- Ties the front and rear steel brackets of an instrument's lid into a rigid frame, one plate on the left and one on the right.
- Datum, lid shut: deck at the block's centre; x to the side, y back, z up (mm).
- The brackets' facing surfaces are at y -51 and y 51. Flat steel, 2 thick, is free for joining from z 17.5 to 31, out to x 57 at the rear and x 72 at the front.
- Between them stands a plastic pocket, reaching x 68.4 and y ±47.9; it must not be touched.
- The lid's cap begins at x 73.
- A moving carrier comes down to z 33.5 above.
- Load: the hinge pulls 53 N a side, 24 behind the rear bracket's sheet, so each plate takes 1.3 N m there.
- Dry, warm air.
- Needed: 3,000 a year.

Each plate has to bridge 102 mm between the brackets and pass round a plastic pocket. I bend it as a flat U from 2 mm S355: a straight back 15 mm high, with a leg at each end that lies flat on a bracket and is spot-welded to it. Laser and press brake need no special tool.

The back's inner face is at x 69.5 and the legs' at y ±49, so about 1 mm stays free all round the pocket. The top at z 31 leaves 2.5 mm under the carrier.

The legs are 35 mm long because the rear bracket's flat ends at x 57. They reach in to x 36.5 and overlap it by 20 mm, which leaves room for the welds.

Between weld and corner the rear leg is twisted by the hinge's moment: 3 x 1,270 / (15 x 2²) = 64 MPa of shear, far below yield.

Both ends and both edges are alike, so one plate fits either side.

The model, in CadQuery:

```python
"""Side plate. Two of them tie the brackets into one frame, which carries the clamping force from hook to hinge.

Drawn lying on its back: x runs from bracket to bracket, y over the height, z along the legs toward the lid's middle.
The origin, the middle of the back's outer face, sits at x 71.5 or -71.5, y 0, z 23.5 of the lid's datum.
"""

import cadquery as cq

STEEL = 2
FOOT_Z = 12
BRACKET_Y = 51
SHOULDER_Z = 31
SIDE_LEG = 35
ROOT_Z = FOOT_Z + 2 * STEEL
UP = (True, True, False)

t, height = STEEL, SHOULDER_Z - ROOT_Z
inside = (
    cq.Workplane("XY", origin=(0, 0, t))
    .box(2 * (BRACKET_Y - t), height, SIDE_LEG - t, centered=UP)
    .edges("|Y and <Z")
    .fillet(t)
)
plate = (
    cq.Workplane("XY")
    .box(2 * BRACKET_Y, height, SIDE_LEG, centered=UP)
    .edges("|Y and <Z")
    .fillet(2 * t)
    .cut(inside)
)

result = plate
```
